- Job: the main frame of a toy's clockwork. It carries one end of each shaft and joins motor, body and chest plate.
- Datum: crankshaft axis (y back, z up) and the toy's middle plane.
- Shafts: crankshaft 2.5 mm at (0, 0); key journal 4.8 at (7.5, 12.4); pivots 1.5 at (−8.0, 8.9) and (−11.7, 20.3); shoulder shaft 2 at (0, 39.9).
- Pillars with 1.5 mm pegs at (−1.2, 23.5), (17.5, 22.4) and (12.3, −0.8).
- They run between faces 6.5 mm each side of the middle. A flat 0.5 mm cover closes the left side.
- Body's back wall: y 22.3 to 23.5, slots 4.7 × 0.8 at z −14.9 and 45.7, each with a seat sunk 0.5 mm into the outside for a folded tab.
- Chest plate, 0.2 mm thick: outer face through (−27.6, −15.6), (−27.6, −8.6), (−23.8, 12.4) and (−27.3, 48.4); slot at z 20.2, notch at z −14.8, each with a seat pressed in 0.5 mm for a folded tab. A 0.5 mm window film behind it needs backing against a finger.
- A flint spring's foot, 10 × 4.4, lies at z 29.5 on two 1.5 mm rivets, y 14.6, 2.7 each side of the middle.
- Spring torque 115 N mm. Dry; 100,000 a year.

Gear centres matter most here, so every shaft hole lies in one flat plate and is punched at one station, 0.08 mm over its shaft. Bends then can't shift them.

The rest is folded from the same 0.5 mm mild steel in a progressive die. Four corner flanges and a front shelf cross to the cover, where their lugs pass through slots; all but one fold over. The one beside the lowest pillar stays straight and only locates the cover. A shorter bracket takes the flint spring's two rivets.

Four tabs, 4.4 mm wide with rounded tips, pass through the openings of chest plate and back wall and fold over. They replace screws, and 0.1 mm inside radii let them lie flat.

The front edge follows the chest plate 0.75 mm behind its printed face, so that it backs the film. Three windows lighten the plate, but it stays solid round the key journal, where the spring pulls.

The part in CadQuery (millimetres):

```python
"""Motor case. The right plate with its flanges. Their lugs hold the cover, and their tabs the chest plate and the shell.

It is drawn in side view: x is the brief's y, y is the brief's z plus 17.09 (so the crankshaft is at (0, 17.09)), and z points to the toy's left from its middle plane.
In names and comments, y is the depth, z the height above this origin, and x the distance to the left.
"""

from math import atan2, cos, degrees, pi, radians, sin, sqrt, tan
import cadquery as cq


def polar(r, angle, about=(0, 0)):
    return about[0] + r * cos(radians(angle)), about[1] + r * sin(radians(angle))


def bearing(start, end):
    return degrees(atan2(end[1] - start[1], end[0] - start[0]))


def y_at(z, low, high):
    """The depth of the side-view line from low to high, at the height z."""
    return low[0] + (high[0] - low[0]) * (z - low[1]) / (high[1] - low[1])


WALL = 1.2
BACK_Y = 23.5
SEAT_DEPTH = 0.5
TIN = 0.2
CHEST_LINE = [(-27.6, 1.5), (-27.6, 8.5), (-23.8, 29.5), (-27.3, 65.5), (-0.1, 70.4)]  # the printed face
MODULE = 0.5
MAIN_TEETH, CRANK_TEETH, GEAR_TEETH, PINION_TEETH = 48, 10, 40, 8
FIRST_CENTRES = MODULE * (MAIN_TEETH + CRANK_TEETH) / 2
CENTRES = MODULE * (GEAR_TEETH + PINION_TEETH) / 2
SHOULDER_AXIS = (0, 57)
KEY_AXIS = (7.5, 29.5)
CRANK_AXIS = (0, KEY_AXIS[1] - sqrt(FIRST_CENTRES**2 - KEY_AXIS[0] ** 2))
SECOND_AXIS = polar(CENTRES, 132, CRANK_AXIS)
SPARK_AXIS = polar(CENTRES, 108, SECOND_AXIS)
PIVOT_D = 1.5
CRANKSHAFT_D = 2.5
PLAY = 0.08
SHEET, BEND_R, FOLD_R, RELIEF = 0.5, 0.4, 0.1, 0.8
CASE_HALF = 6.5  # inside
FLOOR_Z, SHELF_Z, BRACKET_Z, TOP_Z = 2.25, 37.3, 46.3, 62.75  # middles of the flanges
CASE_BACK = BACK_Y - WALL
BEHIND_CHEST = SEAT_DEPTH + TIN + 0.05
CASE_WINDOWS = [
    [(-21.1, 42.5), (-2.5, 42.5), (-2.5, 58.5), (-22.7, 58.5)],
    [(-20.5, 20.5), (-12, 20.5), (-12, 33.5), (-20.5, 33.5)],
    [(-24, 6.3), (19, 6.3), (19, 13.3), (-3, 13.3), (-5.5, 17.5), (-22.2, 17.5)],
]
CASE_GAP = (2.5, 18.3)  # between the post that carries the shoulder shaft and the back bar
FLANGE_WIDE = CASE_BACK - CASE_GAP[1]
BRACKET, BRACKET_END = (11.8, 17.3), 5.5  # it carries the flint spring: from y, to y; to x
SHELF_BACK, SHELF_NOTCH = -20.1, (-19.1, 20.5)  # the shelf is folded out of this notch
TAB_WIDE, TAB_LONG = 4.4, (3.6, 5.2)  # lower, upper
LUG_WIDE, SHELF_LUG_WIDE, LUG_LONG = 2.2, 1.4, 2.2
TAB_ROUND = 0.4  # corner radius of a tab, as a share of its width
PILLAR_RING = 14.1
PILLAR_ANGLES = (128, 45, -70)
JOURNAL_D = 4.8
SHAFT_D = 2
RIVET_D, RIVET_X, RIVET_Y = 1.5, 2.7, 14.6
RIVET_HOLE = RIVET_D + 0.1
CHEST_LEAN = bearing(CHEST_LINE[2], CHEST_LINE[3]) - 90
CASE_OUTER = CASE_HALF + SHEET
BEND_START = BEND_R + SHEET / 2
FLANGE_ROOT = BEND_START + RELIEF


def strip(plane, points, thickness, radius):
    """The section of bent sheet: its middle line runs through the points, with bends of that inside radius."""
    points = [cq.Vector(point) for point in points]
    ways = [(end - start).normalized() for start, end in zip(points, points[1:])]
    sides = [cq.Vector(-way.y, way.x) * (thickness / 2) for way in ways]
    root, tip = points[0], points[-1]
    n, m = sides[0], sides[-1]
    if len(points) == 2:
        return plane.polyline([root + n, tip + n, tip - n, root - n]).close()
    setback = (radius + thickness / 2) * tan(ways[0].getAngle(ways[1]) / 2)
    start, end = points[1] - ways[0] * setback, points[1] + ways[1] * setback
    a, b, c, d = root + n, start + n, end + m, tip + m
    e, f, g, h = tip - m, end - m, start - n, root - n
    return (
        plane.moveTo(a.x, a.y)
        .lineTo(b.x, b.y)
        .tangentArcPoint(c, relative=False)
        .lineTo(d.x, d.y)
        .lineTo(e.x, e.y)
        .lineTo(f.x, f.y)
        .tangentArcPoint(g, relative=False)
        .lineTo(h.x, h.y)
        .close()
    )


def rounded_tab(plane, path, wide, thickness):
    """A sheet tab along the path, with a round tip."""
    tip = plane.plane.toWorldCoords(cq.Vector(path[-1])).toTuple()
    return (
        strip(plane, path, thickness, FOLD_R)
        .extrude(wide / 2, both=True)
        .faces(cq.selectors.NearestToPointSelector(tip))
        .edges()
        .sort(lambda edge: edge.Length())[:2]
        .fillet(TAB_ROUND * wide)
    )


def case_front(z):
    """The plates' front edge follows the chest plate."""
    low, high = next((low, high) for low, high in zip(CHEST_LINE, CHEST_LINE[1:]) if z <= high[1])
    return y_at(z, low, high) + BEHIND_CHEST, z


def plain_plate():
    """What both plates have alike: the outline without the flanges, the windows, and a hole for each shaft and pillar."""
    low, high, gap = FLOOR_Z + FLANGE_ROOT, TOP_Z - FLANGE_ROOT, BRACKET_Z - FLANGE_ROOT
    post, bar = CASE_GAP
    pivots = [SECOND_AXIS, SPARK_AXIS, *(polar(PILLAR_RING, angle, KEY_AXIS) for angle in PILLAR_ANGLES)]
    outline = [
        (CASE_BACK, low), (CASE_BACK, high), (bar, high), (bar, gap), (post, gap), (post, high),
        *map(case_front, (high, CHEST_LINE[2][1], CHEST_LINE[1][1], low)),
    ]
    plate = (
        cq.Workplane("XY", origin=(0, 0, -CASE_OUTER))
        .polyline(outline)
        .close()
        .extrude(SHEET)
        .edges("|Z")
        .filter(lambda edge: abs(edge.Center().x - post) < 0.1)
        .fillet(1.5)
    )
    for corners in CASE_WINDOWS:
        window = cq.Workplane("XY", origin=(0, 0, -CASE_OUTER)).polyline(corners).close().extrude(SHEET)
        plate = plate.cut(window.edges("|Z").fillet(1.5))
    for centres, d in (([KEY_AXIS], JOURNAL_D), ([CRANK_AXIS], CRANKSHAFT_D), ([SHOULDER_AXIS], SHAFT_D), (pivots, PIVOT_D)):
        holes = cq.Workplane("XY", origin=(0, 0, -CASE_OUTER)).pushPoints(centres).circle((d + PLAY) / 2).extrude(SHEET)
        plate = plate.cut(holes)
    return plate


def flanges():
    """(height, the side on which the plate lies, front, back, width of the lug) of two floor flanges, two top flanges, the shelf and the bracket."""
    floor, top = case_front(FLOOR_Z)[0], case_front(TOP_Z - FLANGE_ROOT)[0]
    corners = [(z, way, start, start + FLANGE_WIDE, LUG_WIDE) for z, way, front in ((FLOOR_Z, 1, floor), (TOP_Z, -1, top)) for start in (front, CASE_BACK - FLANGE_WIDE)]
    return [*corners, (SHELF_Z, 1, case_front(SHELF_Z)[0], SHELF_BACK, SHELF_LUG_WIDE), (BRACKET_Z, -1, *BRACKET, 0)]


def lug_path(z, way, folded):
    """A lug that passes through the cover and is folded over it, as (height, x)."""
    over = CASE_OUTER + SHEET / 2
    path = (z, CASE_HALF), (z, over), (z + way * LUG_LONG, over)
    return path if folded else straightened(*path, SHEET)


def body_tabs():
    """(root, fold, tip) of the four tabs that hold chest plate and shell, in side view."""
    seat = SEAT_DEPTH - SHEET / 2
    front, shelf, back = CHEST_LINE[0][0] + seat, y_at(SHELF_Z, *CHEST_LINE[2:4]) + seat, BACK_Y - seat
    return [
        (case_front(FLOOR_Z), (front, FLOOR_Z), (front, FLOOR_Z + TAB_LONG[0])),
        (case_front(SHELF_Z), (shelf, SHELF_Z), polar(TAB_LONG[1], CHEST_LEAN - 90, (shelf, SHELF_Z))),
        ((CASE_BACK, FLOOR_Z), (back, FLOOR_Z), (back, FLOOR_Z + TAB_LONG[0])),
        ((CASE_BACK, TOP_Z), (back, TOP_Z), (back, TOP_Z - TAB_LONG[1])),
    ]


def straightened(root, fold, tip, thickness):
    """A tab's path before it is folded."""
    root, fold, tip = cq.Vector(root), cq.Vector(fold), cq.Vector(tip)
    long = (fold - root).Length + (tip - fold).Length - (2 - pi / 2) * (FOLD_R + thickness / 2)
    return [root, root + (fold - root).normalized() * long]


def case_plate():
    """The flat part of the right plate."""
    notch = (
        cq.Workplane("XY", origin=(SHELF_NOTCH[0] - 10, SHELF_NOTCH[1], -CASE_OUTER))
        .rect(10, SHELF_Z + FLANGE_ROOT - SHELF_NOTCH[1], centered=False)
        .extrude(SHEET)
    )
    return plain_plate().cut(notch)


folded = True

middle = -CASE_HALF - SHEET / 2
case = case_plate()
for z, way, front, back, lug in flanges():
    path = [(z + way * FLANGE_ROOT, middle), (z, middle), (z, CASE_HALF if lug else BRACKET_END)]
    case = case.union(strip(cq.Workplane("YZ", origin=(front, 0, 0)), path, SHEET, BEND_R).extrude(back - front))
    if lug:  # the one beside the lowest pillar only locates the cover, and stays straight
        plane = cq.Workplane("YZ", origin=((front + back) / 2, 0, 0))
        case = case.union(rounded_tab(plane, lug_path(z, way, folded and (z > FLOOR_Z or front < 0)), lug, SHEET))
for path in body_tabs():
    case = case.union(rounded_tab(cq.Workplane("XY"), path if folded else straightened(*path, SHEET), TAB_WIDE, SHEET))
rivet_holes = (
    cq.Workplane("XZ", origin=(RIVET_Y, BRACKET_Z, 0))
    .pushPoints([(0, x) for x in (-RIVET_X, RIVET_X)])
    .circle(RIVET_HOLE / 2)
    .extrude(SHEET, both=True)
)
case = case.cut(rivet_holes)

result = case
```
